An air cylinder of 14.29 mm bore works in both directions and must show its position to magnetic switches outside. Its piston has these neighbours, measured from the rod's side:

- Two U-cup seals, 5/16 x 9/16 in and 3.2 mm high, facing opposite ways.
- A split magnet ring, 13.8 mm outside, 10 mm bore, 3 mm wide, midway between them.
- A 4.76 mm rod. Its shoulder bears 6 mm deep; a #6-32 stud continues 8.55 mm, and a tail beyond it is spread to 4.5 mm across and 0.75 mm thick. Nothing may stand out behind.

The caps' faces are 69.8 mm apart. The piston travels 50.8 mm and must keep 3.25 mm free in all. It carries 112 N and, while moving, must not touch the bore with hard edges. Yearly quantity: 1,500.

What is left between the caps sets the length: 69.8 - 50.8 - 3.25 = 15.75 mm. Two seals, a magnet and the walls between them just fill it.

Aluminium 6061-T6 is light and doesn't disturb the magnet. The outside, the grooves, the socket and the thread are turned in one chucking, so the seals run true to the rod. The 14.15 mm outside leaves 0.07 mm all round, and the seals carry the piston.

Each seal groove is 3.6 mm wide on a 7.94 mm root, behind a 1.5 mm land. The magnet's groove is 3.2 mm wide in the middle.

The rod's shoulder sits 6 mm deep in a 4.8 mm socket, which keeps the two in line. The thread runs on to a recess, 6 mm across and 1.2 mm deep, in which the rod's spread tail lies 0.45 mm below the face.

CAD program (build123d, mm):

```python
"""Piston. The rod's side at z = 0; two seal grooves with the magnet's between them."""

from collections import namedtuple
from build123d import *

Thread = namedtuple("Thread", "d pitch drill")
UNC_6 = Thread(3.505, 0.794, 2.7)  # No. 6-32
EDGE = 0.3  # edge break
STROKE = 50.8
OVERTRAVEL = 1.5  # between piston and cap at either end of the stroke: the soft stops outside the cylinder, which end the stroke, give 0.6 at most, and the lengths stray as much
END_PLAY = 0.25
TUBE_L = 83
SPIGOT_L = 6.6
PISTON_D, PISTON_LAND = 14.15, 1.5
CUP_GROOVE_D, CUP_GROOVE_W = 7.94, 3.6
MAGNET_BORE = 10
MAGNET_GROOVE_W = 3.2
ROD_SOCKET_D, ROD_SOCKET_DEPTH = 4.8, 6
STAKE_RECESS_D, STAKE_RECESS_DEPTH = 6, 1.2
PISTON_L = TUBE_L - 2 * SPIGOT_L - STROKE - 2 * OVERTRAVEL - END_PLAY
FROM_BASE = (Align.CENTER, Align.CENTER, Align.MIN)


def rim(part, d, z):
    """The round edges of diameter d at height z."""
    return [e for e in part.edges().filter_by(GeomType.CIRCLE)
            if abs(2 * e.radius - d) < 1e-3 and abs(e.arc_center.Z - z) < 1e-3 and abs(e.normal().Z) > 0.99]


PISTON_GROOVES = [(PISTON_LAND, CUP_GROOVE_W, CUP_GROOVE_D), ((PISTON_L - MAGNET_GROOVE_W) / 2, MAGNET_GROOVE_W, MAGNET_BORE),
                  (PISTON_L - PISTON_LAND - CUP_GROOVE_W, CUP_GROOVE_W, CUP_GROOVE_D)]  # start, width, root diameter

with BuildPart() as piston:
    Cylinder(PISTON_D / 2, PISTON_L, align=FROM_BASE)
    chamfer(piston.edges().filter_by(GeomType.CIRCLE), EDGE)
    with BuildSketch(Plane.XZ):
        for start, width, root in PISTON_GROOVES:
            with Locations((root / 2, start)):
                Rectangle(PISTON_D / 2, width, align=Align.MIN)
    revolve(axis=Axis.Z, mode=Mode.SUBTRACT)
    with Locations(Rotation(180, 0, 0)):
        CounterBoreHole(UNC_6.d / 2, ROD_SOCKET_D / 2, ROD_SOCKET_DEPTH)
    chamfer(rim(piston, ROD_SOCKET_D, 0), EDGE)
    with Locations((0, 0, PISTON_L)):
        Hole(STAKE_RECESS_D / 2, STAKE_RECESS_DEPTH)

result = piston.part
```
